Six lines climb the side of the palletizer's column and need a cover against knocks and dust. You have the upper length; another ends where yours begins. Heights count from your lower end.

The lines are 11, 10, 10, 10, 8 and 7 mm thick and lie up to 30 mm off the column's face, within a band 46 mm wide. At 141 mm, the three 10 mm cables and the 8 mm hose turn off sideways toward the arm, into a conduit 32 mm in diameter. The other two go on to the top, 1,205 mm up.

The column has M5 threads on the band's centre line at 202.5, 602.5 and 1,002.5 mm. A spacer 30.5 mm long stands on each. The cover must come off without unplugging any line. 60 a year.

An open channel can be lifted off its lines, which a closed tube cannot. It is laser-cut from 1.5 mm DC01, folded twice and painted.

Outside it measures 50 × 32 mm. That leaves 47 mm inside for the 46 mm band, and the back rests on the 30.5 mm spacers, so tightening the screws does not crush the channel. Three 5.5 mm holes match the column's threads.

For the branch, the side wall toward the arm is cut away from 91 to 161 mm, over its full depth and 7 mm into the back. The four lines can then leave at a slant, and the channel still comes straight off over them. The cut ends 41.5 mm below the first screw, so the thinned part stays held.

Edges are broken 0.3 mm, because cables and hands touch them.

CAD program (CadQuery, mm):

```python
"""Upper duct."""

import cadquery as cq

CLEAR = {4: 4.5, 5: 5.5, 6: 6.6, 8: 9, 10: 11, 12: 13.5, 16: 17.5}
EDGE_BREAK = 0.3


def row(count, pitch, middle=0):
    return [middle + (k - (count - 1) / 2) * pitch for k in range(count)]


CROSS_H = 250
SOLE_T = 12
BASE_TOP = SOLE_T + CROSS_H
FOOT_T = 12
WALL_H = 226
TOP_T = 15
WALL_Z = BASE_TOP + FOOT_T
PEDESTAL_TOP = WALL_Z + WALL_H + TOP_T
SEAT_T = 24
RING_H = 56
RING_Z = PEDESTAL_TOP + SEAT_T
TABLE_T = 24
TABLE_Z = RING_Z + RING_H
MAST_Z = TABLE_Z + TABLE_T
DUCT_W = 50
DUCT_H = 32
DUCT_T = 1.5
DUCT_FROM = 45
DUCT_L = 1205
DUCT_HOLES = row(3, 400, DUCT_L / 2)
BRANCH_Z = 2010


def break_edges(part, t):
    """Both sides of a blank of thickness t. Screw holes stay square."""
    return (
        part.faces("%PLANE")
        .filter(lambda face: any(abs(e.Length() - t) < 1e-3 for e in face.Edges()))
        .edges()
        .filter(lambda e: abs(e.Length() - t) > 1e-3)
        .chamfer(EDGE_BREAK)
    )


def rounded_bar(width, height, r):
    return (
        cq.Workplane("XY")
        .box(DUCT_L, width, height, centered=(False, True, False))
        .edges("|X and >Z")
        .fillet(r)
    )


def duct_length():
    """x is the height from the duct's lower end, z the distance from the column's face; the arm lies toward +y."""
    return (
        rounded_bar(DUCT_W, DUCT_H, 2 * DUCT_T)
        .cut(rounded_bar(DUCT_W - 2 * DUCT_T, DUCT_H - DUCT_T, DUCT_T))
        .copyWorkplane(cq.Workplane("XY", origin=(0, 0, DUCT_H)))
        .pushPoints([(x, 0) for x in DUCT_HOLES])
        .hole(CLEAR[5], DUCT_T)
    )


branch = BRANCH_Z - MAST_Z - DUCT_FROM - DUCT_L
outlet = (
    cq.Workplane("XY")
    .box(70, 7, DUCT_H, centered=False)
    .translate((branch - 50, DUCT_W / 2 - 7, 0))
)
part = duct_length().cut(outlet)  # lets the arm's cables out

result = break_edges(part, DUCT_T)
```
